Service engineers change each of the pump head's two ball valves as one unit. This part carries the valve's insides and its tube. Distances run outward from the port's floor.

- Port: M12 × 1, 11 mm inside the thread.
- Nut: separate, 9.1 mm bore, put on from the outer end, pressing at 3 mm and reaching 18 mm. Tightening gives roughly 4 kN; a stall could lift with an estimated 5.1 kN. The tube must not turn with the nut.
- Insides: a 5.54 mm seal cap at 0 to 1.5 mm, then 4.95 mm discs and gold washers, ending at 8.5 mm. One clamping must seal them all.
- Tube connector: a 4.8 mm shank, crossing at 23 mm. An M6 × 8 screw from the outer end presses it on a 4.9 × 0.6 mm gold washer, top at 21 mm.
- Water, alcohols, acetonitrile at 1,200 bar.
- 4,000 a year.

The tube has to keep its direction, so the body is a plain stem with a collar, and only the nut turns. The stem is 9 mm across and reaches to 32 mm, which leaves 14 mm above the nut to hold it by. Fingers can't hold it there: at 4 kN and a friction of 0.15 the nut drags the collar round with 0.15 × 4,000 N × 5 mm = 3 N·m. A hardened 4 mm pin through the cross hole must hold the stem while the nut is turned, and comes out before the upper washer and the connector go in: the hole's lower edge lies at 23 − 2.5 = 20.5 mm and the washer's top at 21 mm, so the pin would score the gold. The collar is 10.8 mm wide and just passes the thread.

The nose stops 0.3 mm short of the port's floor. The whole clamping force therefore runs through the discs and the cap, and closes every joint at once. The discs lie in a 5 mm bore, and the cap is pressed into a 5.5 mm mouth, which keeps them in during a change.

The nut bears on a ring of only 26.6 mm². A stall would put 5,100 / 26.6 = 192 MPa on it, so I turn the body from cold-drawn 316.

A 1.5 mm passage leads up to the upper washer. Above it a 5 mm cross hole takes the connector, and an M6 thread the screw. Three fine grooves run around the stem near that hole.

The model, in OpenSCAD:

```openscad
// Check valve body.

$fn = 96;

WASHER_T = 0.6;
CAP_D = 5.5;
CAP_T = 1.5;
SEAT_T = 2;
CAGE_H = 3.8;
COLLAR_Z = 3;
EYE_Z = 23;
STEM_D = 9;
STEM_TOP = 32;
eps = 0.01;

NOSE = 0.3;  // a nose stops short of the port's floor, so that its seal cap takes the load; z = 0 is that floor
CARTRIDGE = CAP_T + SEAT_T + CAGE_H + 2 * WASHER_T;
VALVE_BODY = [[10, NOSE], [10.8, 0.7], [10.8, COLLAR_Z], [STEM_D, COLLAR_Z], [STEM_D, STEM_TOP - 0.5], [STEM_D - 1, STEM_TOP]];
STEM_RINGS = [for (z = [19, 20, 21]) [STEM_D - 0.3, z, 0.4]];  // root diameter, z, width

// Revolves a list of [diameter, z] about z.
module turned(profile, bore = 0) {
    rotate_extrude()
        polygon(concat(
            [[bore / 2, profile[0][1]]],
            [for (p = profile) [p[0] / 2, p[1]]],
            [[bore / 2, profile[len(profile) - 1][1]]]
        ));
}

module ring(d, bore, low, high) {
    turned([[d, low], [d, high]], bore);
}

// A hole up from z = 0, open at its mouth.
module drill(d, depth) {
    translate([0, 0, -eps])
        cylinder(d = d, h = depth + eps);
}

module valve_body_bores() {
    // cartridge and seal cap
    translate([0, 0, NOSE]) {
        drill(5, CARTRIDGE - NOSE);
        drill(CAP_D, CAP_T);
    }

    // stem bore and its thread
    translate([0, 0, STEM_TOP]) mirror([0, 0, 1]) {
        drill(5, STEM_TOP - EYE_Z + 2 + WASHER_T);
        drill(6, 8);
    }
}

module valve_body_holes() {
    // eye, across the stem
    translate([0, 0, EYE_Z])
        rotate([0, 90, 0])
            cylinder(d = 5, h = STEM_D + 2 * eps, center = true);

    // passage from the cartridge to the eye
    translate([0, 0, CARTRIDGE])
        drill(1.5, EYE_Z - CARTRIDGE - 2);
}

difference() {
    turned(VALVE_BODY);
    for (r = STEM_RINGS)
        ring(STEM_D + 1, r[0], r[1], r[1] + r[2]);
    valve_body_bores();
    valve_body_holes();
}
```
